Needed: a plain bearing for the outer end of a pool robot's brush roller, 40,000 a year.

Datum: inner end of the frame's housing, on the roller's axis; outward positive; mm.
- Housing bore: 22.4 at the datum, narrowing outward by 0.5° a side, 20.5 deep. The housing is about 28 across outside.
- Journal: glass-filled polypropylene, 18 across at -2.5, also narrowing outward by 0.5° a side, to beyond 20.
- The roller's flange, 38 across, turns at -2.5 and may run against the bearing.
- Load: up to 120 N across the axis, 137 rpm.
- Lubricated by pool water only, with some sand in it.
- Pushed in by hand tool from the inside. It must not turn or creep outward, and it has to be replaceable.

Glass-filled polypropylene would wear against a housing of its own kind, so a separate bush takes the rubbing. Acetal slides well in water, swells little, and moulds accurately. The pressure is low: 120 N / (18 x 21 mm) = 0.3 MPa.

Both neighbours taper by 0.5° a side, and the bush follows them inside and out. Its sleeve is 22.5 mm at the flange, 0.1 mm over the housing along its length, so it presses in and does not turn. Its bore is 18.3 mm at the inner end, and as moulded 0.3 mm over the journal all along. The press in the housing closes it by up to 0.1 mm, which leaves at least about 0.2 mm for water and fine sand. The wall stays at 2.1 mm.

The sleeve is 20 mm long. With the flange that makes 22 mm, of which the chamfer in the bore leaves 21 mm of bearing.

The flange is 28 mm across and 2 mm thick. It stops the bush from creeping outward, and gives the roller's flange an acetal face to run on, 0.5 mm away. A chamfer at the sleeve's tip finds the housing, and one in the bore finds the journal.

The model, in CadQuery:

```python
"""Brush bush. Its flange lies against the inner end of the side frame's housing, at z = 0."""

import math
import cadquery as cq

FIT_DRAFT = 0.5
LEAD_IN = 0.8
JOURNAL_D = 18


def tan(degrees):
    return math.tan(math.radians(degrees))


def turned(profile):
    """A profile of (radius, height), revolved about the z axis."""
    return cq.Workplane("XZ").polyline(profile).close().revolve(360, (0, 0), (0, 1))


def spigot(length, d, draft):
    """A peg whose tip is chamfered."""
    r = d / 2 - (length - LEAD_IN) * tan(draft)
    return turned([(0, 0), (d / 2, 0), (r, length - LEAD_IN), (r - LEAD_IN, length), (0, length)])


def bore(z, length, d, draft, size):
    """A bore that narrows upwards from z, with a chamfer at its mouth."""
    depth = size / (1 - tan(draft))  # where the chamfer meets the drafted wall
    return turned([
        (0, z),
        (d / 2 + size, z),
        (d / 2 + size - depth, z + depth),
        (d / 2 - length * tan(draft), z + length),
        (0, z + length),
    ])


bush = (
    cq.Workplane("XY")
    .circle((JOURNAL_D + 10) / 2)
    .extrude(-2)
    .union(spigot(20, JOURNAL_D + 4.5, FIT_DRAFT))
    .cut(bore(-2, 22, JOURNAL_D + 0.3, FIT_DRAFT, 1))
)

result = bush
```
